Please design the spindle that carries one front wheel of a 200 kg site machine. It is welded into the end of an axle tube with a 20 mm bore and a 32 mm outside diameter. Zero is the tube's end face, and outward is positive.

The bought wheel is 66 mm wide with a 19.2 mm bore, and its hub runs close to the tube's end, so nothing may stand proud there. Outside the wheel come a 3 mm washer and a standard retaining ring for a 19 mm shaft, 1.2 mm thick. The wheel must turn freely and come off for replacement.

Allow 3 kN at the wheel's mid-plane when it drops off a kerb. Mud and rain are normal. Quantity: 1,200 a year.

A kerb drop puts 3 kN x 33.5 mm = 100 Nm on the spindle at the tube's mouth. On a 19 mm bar that is 149 MPa, so weldable S355 is enough and no heat treatment is needed.

The part is turned from bar. Its shank is 19.8 mm and reaches 60 mm into the tube, with a tapered tip to start it. The diameter drops to 19 mm while still 3 mm inside the tube, so no shoulder reaches the wheel's bore. The weld at the mouth is dressed flush for the hub. In a plain bore that leaves it only a gap 0.5 mm wide and 3 mm deep, too narrow to fill reliably, and such a weld can't be trusted to hold the spindle. So the tube's designer is asked to bevel the bore 3 mm x 45 degrees at the mouth, which leaves 3 mm of the tube's 6 mm wall at the end face. The groove round the spindle is then 3.5 mm wide at the face and still 3 mm deep, and the weld must fill it before it is dressed.

The ring groove is 18 mm in diameter and starts at 70 mm: 66 for the wheel, 3 for the washer and 1 for play. It is 1.5 mm wide for the 1.2 mm ring. The spindle ends at 74 mm with a chamfer for wheel and ring. The wheel's seat is masked when the weldment is coated. That leaves it bare steel, which would rust and seize the wheel, so it is coated with water-resistant grease before the wheel goes on, and again in service, with the wheel off.

CAD program (CadQuery, mm):

```python
"""Stub axle."""

import cadquery as cq

PIN_D = 19  # the wheel's seat is masked from paint, and greased
AXLE_BORE = 20
WHEEL_W = 66
STUB_IN = 60
STUB_OUT = 74
RING_GROOVE = 18
RING_W = 1.5
WASHER_T = 3

RING_Z0 = WHEEL_W + 1 + WASHER_T


def stub_blank():
    return (
        cq.Workplane("XZ")
        .polyline([
            (0, -STUB_IN),
            ((AXLE_BORE - 2.2) / 2, -STUB_IN),
            ((AXLE_BORE - 0.2) / 2, 1 - STUB_IN),
            ((AXLE_BORE - 0.2) / 2, -3),
            (PIN_D / 2, -3),  # as deep as the bevel in the tube's mouth, which the weld fills
            (PIN_D / 2, STUB_OUT - 1),
            ((PIN_D - 2) / 2, STUB_OUT),
            (0, STUB_OUT),
        ])
        .close()
        .revolve(360, (0, 0, 0), (0, 1, 0))
    )


centre_hole = cq.Workplane(
    obj=cq.Solid.makeCone(2, 0, 3.5, pnt=cq.Vector(0, 0, STUB_OUT), dir=cq.Vector(0, 0, -1))
)

ring_groove = (
    cq.Workplane("XY", origin=(0, 0, RING_Z0))
    .circle(PIN_D / 2 + 1)
    .circle(RING_GROOVE / 2)
    .extrude(RING_W)
)

result = stub_blank().cut(centre_hole).cut(ring_groove)
```
